We need the sheet that builds up the rotor core of a ten-pole servo motor. All sizes are from the shaft axis.

The sheets form two stacks, each 21 mm long, pressed onto a knurled shaft that measures 20.06 mm over its crests. Each stack carries ten magnets, evenly spaced. A magnet is 9 mm wide and 20.5 long, with a flat foot at radius 15.7 on a 0.05 mm bond line and edges 1.2 thick. At peak torque each pushes sideways with 26 N, and the bond must not be alone in holding it. The core carries the magnets' flux, with a ripple of 1.2 kHz at 6000 rpm.

A stack has to reach the press as one piece, without welding or glue. One motor uses 118 of these sheets, so 23.6 million a year.

Flux ripple and quantity both point to thin electrical steel from a progressive die: M270-35A, 0.35 mm thick.

The outline is a decagon, 31.3 mm across flats, which puts the flats 0.05 under the magnets' feet for the bond. At each corner a nib 0.9 wide and 0.6 high stands between two magnets. It leaves 9.2 mm for a 9 mm magnet. At peak torque a magnet's push puts 26 / (0.9 x 20.5) = 1.4 MPa of shear on the nib's root.

The bore is 20 mm, so the knurl's crests grip with 0.06 mm of interference. The bore is pierced at a station ahead of the outline's, because the last station pushes each sheet straight down onto the stack. Pilots in the strip hold the two cuts concentric, so that the magnets run true to the shaft.

Five pegs, 1.2 mm across, are half-sheared 0.2 mm out of the sheet on a 26.2 mm circle. The die presses them into the pits of the next sheet, and the stack leaves it in one piece. A sixtieth sheet, pierced right through at these places, ends each stack. Five 2.4 mm holes lie between them.

CAD program (CadQuery, mm):

```python
"""Rotor lamination."""

from math import cos, pi, radians, sin, tan
import cadquery as cq

sheet_t = 0.35
punch_r = 0.2
interlock_d = 1.2
interlock_h = 0.2
poles = 10
core_flats, nib_w, nib_h = 31.3, 0.9, 0.6
core_hole_d, core_hole_circle = 2.4, 26.2
core_seat_d = 20


def polar(r, angle):
    return r * cos(radians(angle)), r * sin(radians(angle))


def circle_of(d, count, start):
    return [polar(d / 2, start + 360 * k / count) for k in range(count)]


core_holes, core_interlocks = (circle_of(core_hole_circle, poles // 2, start) for start in (0, 360 / poles))


def core_corners():
    """Ten flats for the magnets, with a nib between each two."""
    flat, corners = core_flats / 2, []
    foot = flat / cos(pi / poles) - nib_w / 2 * tan(pi / poles)
    for k in range(poles):
        c, s = polar(1, 360 * (k + 0.5) / poles)
        for x, y in ((foot, -nib_w / 2), (foot + nib_h, -nib_w / 2), (foot + nib_h, nib_w / 2), (foot, nib_w / 2)):
            corners.append((x * c - y * s, x * s + y * c))
    return corners


core = cq.Workplane("XY").polyline(core_corners()).close().extrude(sheet_t).edges("|Z").fillet(punch_r)
openings = (
    cq.Workplane("XY")
    .circle(core_seat_d / 2)
    .pushPoints(core_holes)
    .circle(core_hole_d / 2)
    .extrude(sheet_t)
)
interlocks = cq.Workplane("XY").pushPoints(core_interlocks).circle(interlock_d / 2).extrude(interlock_h)

result = core.cut(openings).cut(interlocks).union(interlocks.translate((0, 0, sheet_t)))
```
